In each pole of a 12 kV vacuum circuit breaker, an M12 bolt clamps a 10 mm thick flexible copper link against the 28 mm end face of the moving contact stem, and this washer lies between the link and the bolt's 18 mm spring washer. It must let a fitter hold the stem still while the bolt is tightened, because any twist would reach the thin bellows that seals the vacuum; the bolt's head is a 17 mm hexagon, and its socket has to turn inside whatever tool holds the washer. Two 3 mm pins, 24 mm long, stand 10 mm either side of the stem's axis and go through the link and 8 mm into the stem, the closed contacts press with 2,400 N through the stack, and 4,500 washers are needed a year.

The washer has to do two things: spread the bolt's force over soft copper, and carry the tightening torque into the pins instead of the bellows.

I make it a 24 mm hexagon, so that a box spanner can hold it. The bolt head measures 19.6 mm over its corners, which leaves about 2 mm all round for a thin-walled socket inside the spanner. The pin holes point at two corners of the hexagon. There they keep 1.8 mm of steel to the nearest edge; pointed at the flats they would keep only 0.5 mm.

At 6 mm thick it holds the rest of each 24 mm pin, after 10 mm in the link and 8 mm in the stem. It bears on about 360 mm² of copper, where the spring washer alone would bear on 122 mm².

It is laser-cut from C45 plate and zinc-plated. The pin holes are reamed in a jig so that the pins fit tightly, and the 12.5 mm bore clears the bolt.

The part in CadQuery (millimetres):

```python
"""Stem washer. Pinned through the link to the moving stem. A box spanner holds it while the stem bolt is torqued through the spanner's bore, so that the bellows is not twisted."""

from math import sqrt
import cadquery as cq

STEM_HEXAGON = 24
STEM_WASHER_T = 6
STEM_PINS = [(-10, 0), (10, 0)]
STEM_PIN_D = 3

result = (
    cq.Workplane("XY")
    .polygon(6, 2 * STEM_HEXAGON / sqrt(3))
    .circle(12.5 / 2)
    .pushPoints(STEM_PINS)
    .circle(STEM_PIN_D / 2)
    .extrude(STEM_WASHER_T)
)
```
